- Job: hold the pivot pin on which the right drive wheel's arm of a floor robot swings through 25 degrees.
- Datum: robot's centre on the floor, x right, y forward, z up, in mm.
- Pin: 3 dia, 32 long, along x from 110.5 to 142.5, at y 63, z 18.4. It must stay still while the arm turns on it.
- The arm's boss, 8.4 dia, fills x 117 to 137 on the pin.
- Chassis: flat underside at z 20, with screw bosses for 2.9 screws at (93, 70), (106, 72) and (136, 74). Behind y 68, from x 108.2 to 150.2, it is open upward.
- A cover lies below, its inner face at z 12. Screw heads need 2.4 of that space.
- Load on the pin: about 35 N in any direction across it.
- Floor dust and some damp.
- Quantity: 300,000 a year.

The pin must sit tight for years in a small piece, so the material is glass-filled PA6, which creeps less than unfilled plastic. It is injection moulded, and two side pins form the pivot holes.

Two lugs stand either side of the arm's boss with 0.15 mm of play each. They are 6.35 and 5.35 mm long. Their holes are straight, 2.97 mm all the way, so they grip the 3 mm pin. About 2.6 mm of wall surrounds them. With half the load on the shorter lug, the bearing pressure is 17.5 / (3 × 5.35) = 1.1 MPa.

A plate 3.5 mm thick joins the lugs and lies flat against the chassis. Its underside at z 16.5 leaves 4.5 mm above the cover, enough for the screw heads. Three 3.2 mm holes take the screws. They spread over 43 mm in x, which steadies the mount against side knocks on the wheel.

The part in FreeCAD (millimetres):

```python
"""Right wheel mount."""

import FreeCAD as App
import Part
from FreeCAD import Vector

CLEAR = 3.2
FLOOR_Z = 20
CASE_X = 131
ARM_PIVOT = (63, 18.4)
MOUNT_SCREWS, MOUNT_Z = [(93, 70), (106, 72), (136, 74)], 16.5
HEIGHT = FLOOR_Z - MOUNT_Z


def disc(at, d):
    """A round pad or hole between the mount's underside and the floor."""
    return Part.makeCylinder(d / 2, HEIGHT, Vector(at[0], at[1], MOUNT_Z))


def rect(x0, x1, y0, y1):
    return Part.makeBox(x1 - x0, y1 - y0, HEIGHT, Vector(x0, y0, MOUNT_Z))


def hull(a, b, r):
    """A band stretched round two circles of the same radius."""
    a, b = Vector(a[0], a[1], MOUNT_Z), Vector(b[0], b[1], MOUNT_Z)
    along = (b - a).normalize() * r
    side = Vector(-along.y, along.x, 0)
    outline = Part.Wire([
        Part.LineSegment(a - side, b - side).toShape(),
        Part.Arc(b - side, b + along, b + side).toShape(),
        Part.LineSegment(b + side, a + side).toShape(),
        Part.Arc(a + side, a - along, a - side).toShape(),
    ])
    return Part.Face(outline).extrude(Vector(0, 0, HEIGHT))


def pivot(d, x0, x1):
    """A cylinder along the arm's pivot axis."""
    return Part.makeCylinder(d / 2, x1 - x0, Vector(x0, *ARM_PIVOT), Vector(1, 0, 0))


y, z = ARM_PIVOT
lugs = [(CASE_X - 20.5, CASE_X - 14.15), (CASE_X + 6.15, CASE_X + 11.5)]
first, second, third = MOUNT_SCREWS

plan = [rect(second[0], lugs[1][1], y + 5.2, y + 10), disc(third, 7.2)]
plan += [rect(a, b, y, y + 6) for a, b in lugs]
mount = hull(first, second, 3.6).multiFuse(plan + [pivot(8.2, a, b) for a, b in lugs]).removeSplitter()

holes = [disc(at, CLEAR) for at in MOUNT_SCREWS]
holes.append(pivot(2.97, lugs[0][0] - 1, lugs[1][1] + 1))
mount = mount.cut(holes).removeSplitter()

result = mount
Part.show(result)
```
